A fraction collector holds its tubes in a plastic bowl with a removable top. Design the top for 30 mm tubes.

- Datum: the bowl's middle and the upper face of its rim. The rim is 276.6 mm across the middle of its bowed sides, with a wall of 2.5 mm and wide round corners.
- At least 40 tubes, upright, in a regular grid. A plate in the bowl carries their weight and centres their lower ends.
- The rim has three notches, 2.6 mm wide and 5 mm deep, at 90°, 180° and 270° from +X. They must centre the top and allow one position only.
- At 0° the rim's upper face bears the bowl's gate mark. It needs 0.4 mm of room above it, along 14 mm of the rim.
- Tubes go in and out one-handed, with little side play.
- Drips must fall outside the bowl's edge, not into the joint.
- It is washed often, bears buffers, acid and lye, and is told from other racks at a glance.
- 400 a year.

Polypropylene bears the liquids and the washing, and it is moulded in red so that the tube size shows at once. A plate with dozens of collars would take far too long to machine.

At 37.5 mm pitch, seven rows of seven fit between the bowl's walls. The four corner seats are left out, because their collars would cut into the rounded corners. That leaves 45.

Each seat has a 30.6 mm bore, so a tube has 0.6 mm of play. A 45° lead-in guides it, and a collar reaching 13 mm below the top steadies it. The collars' walls are 1.3 to 1.7 mm thick. The top is only 3 mm thick, since the tubes' weight rests below.

A 16 mm skirt hangs outside the bowl and sheds drips. It clears the rim by about 0.7 mm, so the skirt doesn't locate the rack. Three tapered lugs, 2.4 mm wide, do that in the notches. Their uneven spacing allows one position only.

CAD program (CadQuery, mm):

```python
"""Red rack. Its z = 0 is the top's upper face, 3 mm above the bowl's rim."""

import math
import cadquery as cq

RACK = 285
RACK_SKIRT = 16
RACK_T = 3
RACK_CORNER = 56
RACK_BOW = 7
LUG_W = 2.4
LUG_TAPER = 8
LUG_TURNS = (0, 180, 270)


def grid(pitch_x, pitch_y, columns, rows):
    return [((i - (columns - 1) / 2) * pitch_x, (j - (rows - 1) / 2) * pitch_y) for i in range(columns) for j in range(rows)]


def rack_plan(size, corner, bow):
    """A square with bowed sides and round corners."""
    h = size / 2
    c = h - 2 * bow
    return (
        cq.Sketch()
        .arc((c, -c), (h, 0), (c, c))
        .arc((c, c), (0, h), (-c, c))
        .arc((-c, c), (-h, 0), (-c, -c))
        .arc((-c, -c), (0, -h), (c, -c))
        .assemble()
        .vertices()
        .fillet(corner)
        .reset()
    )


def rack_form(by=0):
    z0 = -RACK_SKIRT - 0.01 * bool(by)
    form = (
        cq.Workplane("XY", origin=(0, 0, z0))
        .placeSketch(rack_plan(RACK - 2 * by, RACK_CORNER - by, RACK_BOW))
        .extrude(-by - z0, taper=2)
    )
    if not by:
        form = form.faces(">Z").edges().fillet(3)
    return form


RED_SEATS = [(x, y) for x, y in grid(37.5, 37.5, 7, 7) if min(abs(x), abs(y)) < 100]

top = rack_form().cut(rack_form(RACK_T))

lug = (
    cq.Workplane(cq.Plane((0, 0, -RACK_T), (1, 0, 0), (0, 0, -1)))
    .center(0, RACK / 2 - 5.5)
    .rect(LUG_W, 7)
    .extrude(4, taper=LUG_TAPER)
)
for turn in LUG_TURNS:
    top = top.union(lug.rotate((0, 0, 0), (0, 0, 1), turn))  # enters a notch of the bowl

gate_mark = (
    cq.Workplane("XY", origin=(RACK / 2 - 6.35, 0, -RACK_T))
    .placeSketch(cq.Sketch().rect(5.3, 14).vertices().fillet(1).reset())
    .extrude(0.4, taper=3)
)
top = top.cut(gate_mark)  # clears the bowl's gate mark

# Each seat is a drafted boss with a chamfered, drafted hole
draft = math.tan(math.radians(1))
boss = (
    cq.Workplane("XZ")
    .polyline([(0, -RACK_T), (17, -RACK_T), (17 - (13 - RACK_T) * draft, -13), (0, -13)])
    .close()
    .revolve(360, (0, 0), (0, 1))
    .val()
)
hole = (
    cq.Workplane("XZ")
    .polyline([(0, 0), (16.3, 0), (15.3, -1), (15.3 + 12 * draft, -13), (0, -13)])
    .close()
    .revolve(360, (0, 0), (0, 1))
    .val()
)
seats = cq.Workplane("XY").pushPoints(RED_SEATS)
top = top.union(seats.eachpoint(lambda loc: boss.moved(loc)))
top = top.cut(seats.eachpoint(lambda loc: hole.moved(loc)))

result = top
```
